Two magnet poles are bonded inside a motor housing of 46 mm bore. In each gap between them something must push the poles apart and against the bore while the adhesive sets, and stay there for good.

- Each gap is 45 degrees wide. The poles' edges are radial, from radius 17.5 to 23 mm, and the poles are 80 mm long. Each pole is two 40 mm tiles end to end, and both must be pressed.
- A 4 mm bolt runs the length of the gap at radius 20 mm, in its middle, and must pass freely.
- A core 34 mm in diameter spins inside.
- In one gap a 2.5 mm dowel reaches in from the bore to radius 21 mm, 11 degrees off the middle, clockwise as seen from the front, and 23.75 mm from the poles' rear ends. The part slides in from the front and must centre on this dowel, to set the poles' angle. One design serves both gaps.
- Force on each pole edge: 25 to 130 N over all tolerances.
- Up to 120 °C. 40,000 a year.

Keeping the force within its band over scattered magnet sizes calls for a soft spring, so I form a channel from 0.3 mm spring steel strip, 40 mm long. It is stamped and bent in one multi-slide tool.

The back is folded to a shallow ridge. Its inside stands at radius 22.5 mm, which leaves 0.5 mm over the bolt. The two legs lean outward by 15 degrees, so only their tips touch the magnets and the bends stay clear. Free, each tip stands 0.5 mm beyond the magnet's edge. I estimate 73 N there, and 30 to 117 N over the tolerances; that is to be tested. The tips end at about radius 18.4 mm, clear of the core.

A fork 2.7 mm wide and 5 mm deep, with a flared mouth, slides over the dowel and stops on it. In the other gap it does nothing. The leg corners are rounded to 2 mm, which helps the clip slide in.

CAD program (CadQuery, mm):

```python
"""Magnet clip. Spring channel that spreads the poles against the tube; a tie bolt passes under its ridge. At the back its fork stops on the tube's dowel, and so clocks both poles.
Origin: on the motor's axis, level with the clip's rear end, 20 mm in front of the poles' rear ends; z points to the front, y to the middle of the gap."""

from math import asin, cos, degrees, radians, sin, tan
import cadquery as cq

TUBE_BORE = 46
PIN_D = 2.5
POLE_ARC = 135
CLIP_T, CLIP_BEND_R, CLIP_LEG, CLIP_L, CLIP_BACK, CLIP_CORNER_R = 0.3, 1.2, 3.3, 40, TUBE_BORE / 2 - 0.2, 2
CLIP_SPLAY = 15  # each leg leans out toward a magnet's edge, so that only its tip presses and its bend stays clear
CLIP_PRELOAD = 0.5  # each tip stands so much wider than the magnets' edges
CLIP_PIN_ANGLE = 79  # the dowel in the tube's side wall, beside the tie bolt; the gap's middle is at 90
FORK_W, FORK_DEPTH, FORK_LEAD = PIN_D + 0.2, 5, 0.7  # the clip's fork for that dowel


def slope(angle):
    return tan(radians(angle))


def polar(radius, angle, *z):
    return (radius * cos(radians(angle)), radius * sin(radians(angle)), *z)


CLIP_OUTER_R = CLIP_BEND_R + CLIP_T
CLIP_MID_R = CLIP_BACK - CLIP_OUTER_R  # from the axis to the centres of its three bends
CLIP_REACH = CLIP_OUTER_R * cos(radians(CLIP_SPLAY)) + CLIP_LEG * sin(radians(CLIP_SPLAY))  # from the centre of a leg's bend to its tip, square to the magnet's edge
CLIP_ROOF = (90 - POLE_ARC / 2 - degrees(asin((CLIP_REACH - CLIP_PRELOAD) / CLIP_MID_R))) / 2  # each half of the back falls away from the ridge at this angle
CLIP_ANGLE = 180 - POLE_ARC / 2 - CLIP_ROOF - CLIP_SPLAY  # of a leg's bend
CLIP_FLAT = 2 * CLIP_MID_R * sin(radians(CLIP_ROOF))  # between the ridge's bend and a leg's
FORK_X = CLIP_FLAT / 2 + (CLIP_MID_R * cos(radians(CLIP_ROOF)) + CLIP_OUTER_R - CLIP_T / 2) / slope(CLIP_PIN_ANGLE + CLIP_ROOF)  # along that flat
CLIP_FACE = cq.Plane(
    origin=cq.Vector(0, CLIP_MID_R) + cq.Vector(polar(CLIP_OUTER_R, 90 - CLIP_ROOF)),
    xDir=polar(1, -CLIP_ROOF, 0),
    normal=polar(-1, 90 - CLIP_ROOF, 0),
)  # its outside, from the ridge's bend on


def bend_line(radius):
    """Ends of the straights and bends on one side of the sheet, from the left tip to the right one."""
    ridge = cq.Vector(0, CLIP_MID_R)
    corner = cq.Vector(polar(CLIP_MID_R, 90 - 2 * CLIP_ROOF))
    normal = cq.Vector(polar(radius, 90 - CLIP_ROOF))
    leg = corner + cq.Vector(polar(radius, 90 - CLIP_ROOF - CLIP_ANGLE))
    tip = leg - cq.Vector(polar(CLIP_LEG, POLE_ARC / 2 + CLIP_SPLAY))
    right = [(p.x, p.y) for p in (ridge + normal, corner + normal, leg, tip)]
    return [(-x, y) for x, y in reversed(right)] + right


outer = bend_line(CLIP_OUTER_R)
inner = bend_line(CLIP_BEND_R)[::-1]
clip = (
    cq.Workplane("XY")
    .moveTo(*outer[0])
    .lineTo(*outer[1])
    .tangentArcPoint(outer[2], relative=False)
    .lineTo(*outer[3])
    .tangentArcPoint(outer[4], relative=False)
    .lineTo(*outer[5])
    .tangentArcPoint(outer[6], relative=False)
    .lineTo(*outer[7])
    .lineTo(*inner[0])
    .lineTo(*inner[1])
    .tangentArcPoint(inner[2], relative=False)
    .lineTo(*inner[3])
    .tangentArcPoint(inner[4], relative=False)
    .lineTo(*inner[5])
    .tangentArcPoint(inner[6], relative=False)
    .lineTo(*inner[7])
    .close()
    .extrude(CLIP_L)
)
tips = clip.faces("<Z or >Z").edges().filter(lambda edge: abs(edge.Length() - CLIP_T) < 0.01)
clip = tips.fillet(CLIP_CORNER_R)

fork = cq.Workplane(CLIP_FACE).center(FORK_X, 0)
slot = fork.slot2D(2 * FORK_DEPTH, FORK_W, 90).extrude(2 * CLIP_T, both=True)
lead = fork.polygon(4, FORK_W + 2 * FORK_LEAD).extrude(2 * CLIP_T, both=True)

result = clip.cut(slot).cut(lead)
```
